The spindle of a swing handle lock carries the hinged lever and passes its quarter turn to a drive behind. Heights z are from the case's back; offsets are from the turning axis.

- Housing: bore 12.25 mm at its front seat, z 22.5, narrowing 0.6° a side to its rear face at z 9.5. A 12 x 2 O-ring seals on the shaft, in a gland 15.2 mm across and 2.5 mm deep, open at the seat.
- Cover: well 26.7 mm across, floor z 24.1, with a 19.6 mm hole.
- Visible head: half-round, flush with the face at about z 37.4.
- Lever: two lugs, 17.6 mm overall, eye radius 3.8 mm, on a 3 mm pin 4 mm above the axis at z 31.2. Folded, the lugs reach 5.1 mm behind the pin's centre. The pin must stay put in the head. The lever stops against the head at 35° lift.
- Drive: slides on from behind, turns with the spindle and is held by a central M4 screw.
- Loads: 18 N m bending from the raised lever, 12 N m torque.
- 12,000 a year, indoors.

The lever's slot decides the material. It leaves a floor about 3.2 mm thick, shoulder included. If that floor took the 18 N m alone, the stress would be 18,000 / (19 x 3.2² / 6) = 555 MPa. Cast zinc would yield, so the part is 42CrMo4, hardened.

Milling the crowned head and blind slot from bar would be slow at this volume. Metal injection moulding forms them with one slide; only the pin hole and the M4 hole are drilled, and the thread tapped, before hardening.

Behind the 26 mm head, a 19 mm shoulder rests on the housing and keeps the head 0.3 mm off the cover. The 12 mm journal follows the bore's taper. Its end has 9.5 mm flats over 7 mm of length to turn the drive. The pin hole is 3.1 mm, so a slightly larger knurl on the pin can grip one cheek. The head's roof, 2 mm thick, is the lever's stop.

The part in FreeCAD (millimetres):

```python
"""Spindle, in the case's axes: x across, y up from its lower end, z out from its back. The turning axis is at y 155.5."""

import math
import FreeCAD as App
import Part
from FreeCAD import Vector

HEIGHT = 38
DRAFT = 0.6
CROWN_Y, ALONG_R, ACROSS_R = 116, 1300, 90
PIVOT_Y = 155.5
LEVER_W = 26
LEVER_GAP = 3
LEVER_EDGE = 0.4
HEAD_EDGE = PIVOT_Y + LEVER_GAP / 2
LIFT = 35
HINGE_Y, HINGE_Z = PIVOT_Y + 4, 31.2
PIN_HOLE = 3.1
WELL_Z = 24.4
LUG_OUT = 8.8
EYE_R = 3.8
NECK = 5.1
SWING_CLEAR = 7  # the raised lever's sides stand this far in front of the hinge
JOURNAL_D = 12
SHOULDER_D = 19
SHOULDER_Z = 22.5
THRUST_Z = 9.5
FLATS = 9.5
SPINDLE_END_Z = 2.5
TAP_D, TAP_DRILL, TAP_DEPTH, DRILL_DEPTH = 4, 3.3, 11, 20  # M4 in the spindle


def sin(angle):
    return math.sin(math.radians(angle))


def cos(angle):
    return math.cos(math.radians(angle))


def narrowing(length):
    """What the draft takes off each side over a length."""
    return length * math.tan(math.radians(DRAFT))


def boss(d, z0, z1):
    """Drafted round boss, full size on z0."""
    h = abs(z1 - z0)
    return Part.makeCone(d / 2, d / 2 - narrowing(h), h, Vector(0, PIVOT_Y, z0), Vector(0, 0, z1 - z0))


def crown():
    """All that lies behind the face, around the head. The face is crowned along and across."""
    steps = [0.6 * LEVER_W * i / 6 for i in range(-6, 7)]
    points = [
        [
            Vector(x, PIVOT_Y + y, HEIGHT - x**2 / (2 * ACROSS_R) - (PIVOT_Y + y - CROWN_Y) ** 2 / (2 * ALONG_R))
            for y in steps
        ]
        for x in steps
    ]
    surface = Part.BSplineSurface()
    surface.interpolate(points)
    return surface.toShape().extrude(Vector(0, 0, -2 * HEIGHT))


ROOF_EDGE, ROOF_UNDER, HEAD_FLOOR = HEAD_EDGE - HINGE_Y, EYE_R + 0.3, -NECK - 0.3


def folded(along, out):
    """Where a point of the raised lever lies when it is folded."""
    return along * cos(LIFT) - out * sin(LIFT), along * sin(LIFT) + out * cos(LIFT)


def flats():
    """The spindle's end."""
    sections = []
    for z in (THRUST_Z, SPINDLE_END_Z):
        s = FLATS / 2 - narrowing(THRUST_Z - z)
        corners = [(-s, -s), (s, -s), (s, s), (-s, s), (-s, -s)]
        sections.append(Part.makePolygon([Vector(x, PIVOT_Y + y, z) for x, y in corners]))
    square = Part.makeLoft(sections, True, True)
    return square.common(boss(JOURNAL_D - 0.4, THRUST_Z, SPINDLE_END_Z))


def hinge_room():
    """What the slide clears out of the spindle's head: the slot under the roof, and the lever's seat."""
    corner_r = 0.8
    x = LUG_OUT + 0.4 - corner_r
    z = (ROOF_UNDER - HEAD_FLOOR + 0.5) / 2 - corner_r
    y0 = HINGE_Y + ROOF_UNDER - LEVER_W
    z0 = HINGE_Z + (ROOF_UNDER + HEAD_FLOOR) / 2
    # the rectangle through the centres of the rounded corners
    core = Part.Face(
        Part.makePolygon(
            [
                Vector(-x, y0, z0 - z),
                Vector(x, y0, z0 - z),
                Vector(x, y0, z0 + z),
                Vector(-x, y0, z0 + z),
                Vector(-x, y0, z0 - z),
            ]
        )
    )
    start = core.makeOffset2D(corner_r).Wires[0]
    end = core.makeOffset2D(corner_r - narrowing(LEVER_W)).Wires[0]
    end = end.translated(Vector(0, LEVER_W, 0))
    return Part.makeLoft([start, end], True, True)


def spindle_blank():
    # cheeks, under the lever
    knee = folded(-2.6, SWING_CLEAR - 0.4)
    foot = (knee[0] - (knee[1] - HEAD_FLOOR) * cos(LIFT) / sin(LIFT), HEAD_FLOOR)
    outline = [(ROOF_EDGE + 0.08, 9), (-25, 9), (-25, foot[1]), foot, knee, (ROOF_EDGE, knee[1])]
    outline.append(outline[0])
    lever_room = Part.Face(
        Part.makePolygon([Vector(-LEVER_W, HINGE_Y + y, HINGE_Z + z) for y, z in outline])
    ).extrude(Vector(2 * LEVER_W, 0, 0))

    head = boss(LEVER_W + 0.1, WELL_Z, HEIGHT).common(crown()).cut(lever_room)
    top = max(head.Faces, key=lambda face: face.CenterOfMass.z)
    head = head.makeFillet(LEVER_EDGE, top.Edges).cut(hinge_room())

    blank = head.fuse(boss(SHOULDER_D, WELL_Z, SHOULDER_Z)).fuse(boss(JOURNAL_D, SHOULDER_Z, THRUST_Z))
    blank = blank.removeSplitter()
    journal_root = [
        edge
        for edge in blank.Edges
        if edge.BoundBox.ZMin > SHOULDER_Z - 0.1
        and edge.BoundBox.ZMax < SHOULDER_Z + 0.1
        and edge.BoundBox.XMax < JOURNAL_D / 2 + 1
    ]
    return blank.makeFillet(0.5, journal_root).fuse(flats())


pin_hole = Part.makeCylinder(PIN_HOLE / 2, 2 * LEVER_W, Vector(-LEVER_W, HINGE_Y, HINGE_Z), Vector(1, 0, 0))
tapped_hole = Part.Face(
    Part.makePolygon(
        [
            Vector(x, PIVOT_Y, SPINDLE_END_Z + z)
            for x, z in [
                (0, 0),
                (TAP_D / 2, 0),
                (TAP_D / 2, TAP_DEPTH),
                (TAP_DRILL / 2, TAP_DEPTH),
                (TAP_DRILL / 2, DRILL_DEPTH),
                (0, DRILL_DEPTH + TAP_DRILL / 2 * math.tan(math.radians(31))),
                (0, 0),
            ]
        ]
    )
).revolve(Vector(0, PIVOT_Y, 0), Vector(0, 0, 1), 360)

result = spindle_blank().cut(pin_hole).cut(tapped_hole).removeSplitter()
Part.show(result)
```
